We need the catch for a power-off brake in a robot's arm joint. Datum: the motor shaft's axis, with z = 0 on the end shield's face.

When power fails, a fixed 2.5 mm pin at 18 mm radius rises past z = 4. It must stop the shaft from up to 5,000 rpm without a hard jolt, then hold 27 N m at the joint, behind a 100:1 gear. The joint may sink half a degree before the pin holds.

The catch goes on a 17 mm shaft seat, between a friction washer (24 mm outside, top at z = 4) and a shaft shoulder at z = 6. Two nested disc springs, 27.7 mm outside, share that gap and press with 160 N at 1.0 mm height. Count on a friction of 0.15 at about 9 mm radius.

A fixed wire sleeve comes within 19.2 mm of the axis, and windings start at z = 5.5. Dry, enclosed. 180 a year.

The pin may drop in at full speed, so the catch must slip. I leave it free on the shaft, bored 17.2 mm, and let the springs clamp it. Two faces × 160 N × 0.15 × 9 mm give 0.43 N m, or 43 N m at the joint against the 27 asked.

The gap is 2.0 mm and the springs need 1.0, so the sheet is 1 mm thick. Stainless 304 needs no coating that would wear off the rubbing faces. A laser cuts the flat outline in one pass.

Eight arms, 5 mm wide and 45° apart, reach out to 37 mm diameter, 0.7 mm inside the wire sleeve. Between two arms the pin has 21° of free travel, which is 0.21° at the joint. But a pin that rises under an arm must first let it pass, and then the shaft can turn a whole pitch: 45°, or 0.45° at the joint, which is within the half degree. Six arms would let it turn 60°, or 0.6° at the joint, and miss by 0.1°. More arms leave the pin less time to drop in: 21°, or 0.7 ms at 5,000 rpm instead of 1.2 ms. That is still to be tried with the solenoid.

The 28.5 mm hub supports the springs' whole rim. At slip the pin pushes with 24 N, which bends an arm at its root with about 20 MPa.

The part in OpenSCAD (millimetres):

```openscad
// Brake star 68. z = 0 is its underside, which lies 4 mm above the end shield's face. With the power off, the solenoid's spring drops its pin between these arms. The star then slips under its disc springs until the rotor stands.
// At a friction of 0.15 it holds 43 N m at an arm joint.

$fn = 96;

seat = 17;
star_d = 37;
star = 1;
outside = 27.7;
END_PLAY = 0.1;

linear_extrude(star)
    difference() {
        union() {
            intersection() {
                circle(d = star_d);
                union()
                    for (angle = [22.5, 67.5, 112.5, 157.5])  // eight arms: a whole pitch is 0.45 degrees at the joint
                        rotate(angle) square([star_d + 2, 5], center = true);
            }
            circle(outside / 2 + 0.4);
        }
        circle(seat / 2 + END_PLAY);
    }
```
